A robot's head, 1.2 kg, turns ±45° on an upright spindle driven from below. z = 0 is the upper face of the upper bearing, and z runs down.

- Two 6804 bearings (20 x 32 x 7, inner ring 23.8 mm over its shoulder) lie at z = 0 to 7 and 12 to 19. Their outer rings are pressed into the neck; the spindle must slide in from below.
- The head's socket reaches up to z = −20.2. It is 20.2 mm round with two flats 17.2 mm apart. One M3 screw enters from the side at z = −11, square to the flats' normal.
- The servo's pinion has 12 teeth, module 1.25, 20°, profile shift +0.2. Its axis is 22.5 mm away, and its teeth cover z = 21 to 31.5.
- Peak torque on the head is 3.8 N·m.
- The head's wires pass along the axis into an 11 mm hole.
- Two a year.

At 22.5 mm from a 12-tooth pinion of this module, the gear must have 24 teeth. That halves the speed and doubles the torque. Its shift is −0.2, to suit the pinion's +0.2. The tooth force is 3.8 N·m / 15 mm = 253 N, light work for 42CrMo4 on a face 10 mm wide.

Gear and spindle are one piece, turned from bar, with the teeth hobbed on it; no key or press fit is needed. A 2 mm collar, 23.4 mm across, separates the gear from the lower bearing. It bears on the inner ring only, and lies below the teeth's root, so the hob runs out freely.

The journal is 19.98 mm, so it slides through both inner rings. Above them, two flats 17 mm apart carry the torque into the head. Two tapped M3 holes lie opposite each other, so the screw can go in from either side. An 11 mm bore, chamfered at the gear's end, passes the wires.

CAD program (CadQuery, mm):

```python
"""Neck spindle."""

import math
import cadquery as cq

SHAFT_D = 20
SHAFT_BORE = 11
TWIST_M = 1.25
TWIST_TEETH = 24
TWIST_SCREW = -11
TWIST_GEAR = (21, 31)
NECK_SPAN, NECK_END = 19, -20
SLIP = 0.02


def gear_outline(module, teeth, shift=0.0, backlash=0.25):
    """Involute teeth of 20 degrees, the first on +x."""
    pitch = module * teeth / 2
    pressure = math.radians(20)
    base, tip, root = pitch * math.cos(pressure), pitch + module * (1 + shift), pitch - module * (1.25 - shift)
    half = (math.pi / 2 + 2 * shift * math.tan(pressure)) / teeth - backlash / 2 / pitch + math.tan(pressure) - pressure

    def flank(r, way, tooth):
        roll = math.acos(min(base / r, 1))
        angle = 2 * math.pi * tooth / teeth + way * (half - math.tan(roll) + roll)
        return (r * math.cos(angle), r * math.sin(angle))

    middle = (base + tip) / 2
    outline = cq.Workplane("XY").moveTo(*flank(base, -1, 0))
    for k in range(teeth):
        outline = (
            outline
            .threePointArc(flank(middle, -1, k), flank(tip, -1, k))
            .lineTo(*flank(tip, 1, k))
            .threePointArc(flank(middle, 1, k), flank(base, 1, k))
            .lineTo(*flank(root, 1, k))
            .lineTo(*flank(root, -1, k + 1))
            .lineTo(*flank(base, -1, k + 1))
        )
    return outline.close()


SLIDE_R = (SHAFT_D - SLIP) / 2
SHIFT, BACKLASH, SPINDLE_FLAT, FLAT_END = 0.2, 0.25, 8.5, -1.5
SPINDLE_COLLAR = 2


def spindle_profile(span, end):
    """Only the bearings' outer rings are pressed; a spindle slides into the inner ones, so no force goes through the balls."""
    return [(9.5, end), (SLIDE_R, end + 0.5), (SLIDE_R, span), (11.7, span), (11.7, span + SPINDLE_COLLAR)]


span, end = NECK_SPAN, NECK_END
low, top = TWIST_GEAR

part = (
    cq.Workplane("XZ")
    .polyline([(0, end), *spindle_profile(span, end), (0, span + SPINDLE_COLLAR)])
    .close()
    .revolve(360, (0, 0, 0), (0, 1, 0))
)

# The gear, the cable way, and two flats with their screw holes.
flat_y = (SPINDLE_FLAT + 11) / 2
flats = (
    cq.Workplane("XY", origin=(0, 0, end))
    .pushPoints([(0, -flat_y), (0, flat_y)])
    .rect(22, 11 - SPINDLE_FLAT)
    .extrude(FLAT_END - end)
)
gear = gear_outline(TWIST_M, TWIST_TEETH, -SHIFT, BACKLASH).extrude(top - low).translate((0, 0, low))
cable_way = cq.Workplane("XY", origin=(0, 0, end)).circle(SHAFT_BORE / 2).extrude(top - end)
screws = cq.Workplane("YZ", origin=(0, 0, TWIST_SCREW)).circle(3 / 2).extrude(16, both=True)

part = part.cut(flats).union(gear).cut(cable_way).cut(screws)

# The chamfer at the mouth of the cable way.
result = part.edges(cq.selectors.NearestToPointSelector((0, 0, top))).chamfer(1)
```
